Behind each cutting disc of a pipe facer stand low-friction pads that catch the disc when a pipe pushes it askew. This part sets the running gap between them.

- Measured from the facer's middle plane, the spindle ends at 43.0 mm and the pads' faces lie at 43.3 mm. The disc's hub and rim are level at the back. Wanted gap: 0.3 mm.
- Casting, pads and glue vary, so the gap must be adjustable by 0.3 mm either way at assembly.
- Spindle ends: 80 across; round the front one lies a loose spacer ring of 88 outside, 0.05 short of the end. A 32 spigot centres the disc.
- On a 60 circle: six M10 screws at 30, 90 ... 330 degrees; three 10 mm drive pins at 0, 120 and 240; three M8 jacking screws at 60, 180 and 300, which must reach the spindle.
- The pins carry the torque. Wet sites; 400 a year.

The disc must sit 0.6 mm off the spindle's end, so the standard piece is 0.61 mm foil and leaves a gap of 0.31. The same outline cut from foils of 0.3 to 0.91 mm covers the spread, and the fitter picks one with a feeler gauge. Type 304 doesn't rust in the joint and comes rolled to even thickness.

The bore is 32.2 mm, an easy slip over the spigot. The outside is 88 mm, so the front foil also covers the spacer ring and keeps it in place.

All twelve holes are 11 mm. Screws and pins pass freely, and the jacking screws go through to the spindle instead of pressing on the foil. Because the holes are 30 degrees apart, 4.5 mm of metal is left between neighbours. The foil is laser-cut flat, then deburred on both faces until no edge stands proud. The pads begin 320 mm from the axis, 280 beyond the edge of the 80 mm seat, so a burr of 0.05 mm at the opposite edge could bring the disc 0.05 x 280 / 80 = 0.18 mm nearer to them, more than half the gap.

The model, in FreeCAD:

```python
"""Disc shim. It lies on the spindle's end at z = 0, which is 43.0 mm from the facer's middle plane; the disc is toward +z."""

import math
import FreeCAD as App
import Part
from FreeCAD import Vector

CLEAR = {3: 3.4, 4: 4.5, 5: 5.5, 6: 6.6, 8: 9, 10: 11}  # clearance holes by thread
BEARING_SHOULDER_DS = (98, 88)
RING_PLAY = 0.2
DISC_SHIM_T = 0.61
DISC_BORE = 32
DISC_CIRCLE = 60
DRIVE_PINS = 3


def polar(radius, angle):
    return Vector(radius * math.cos(math.radians(angle)), radius * math.sin(math.radians(angle)), 0)


def circle_spots(diameter, count, start=0):
    return [polar(diameter / 2, start + 360 * k / count) for k in range(count)]


def ring(bore, outside, height):
    body = Part.makeCylinder(outside / 2, height)
    return body.cut(Part.makeCylinder(bore / 2, height + 2, Vector(0, 0, -1)))


DRIVE_PIN_SPOTS = circle_spots(DISC_CIRCLE, DRIVE_PINS)
DISC_SCREW_SPOTS, JACK_SPOTS = circle_spots(DISC_CIRCLE, 6, 30), circle_spots(DISC_CIRCLE, DRIVE_PINS, 180 / DRIVE_PINS)

shim = ring(DISC_BORE + RING_PLAY, BEARING_SHOULDER_DS[1], DISC_SHIM_T)
holes = [
    Part.makeCylinder(CLEAR[10] / 2, DISC_SHIM_T + 2, spot - Vector(0, 0, 1))
    for spot in DISC_SCREW_SPOTS + DRIVE_PIN_SPOTS + JACK_SPOTS
]
shim = shim.cut(holes)

result = shim
Part.show(result)
```
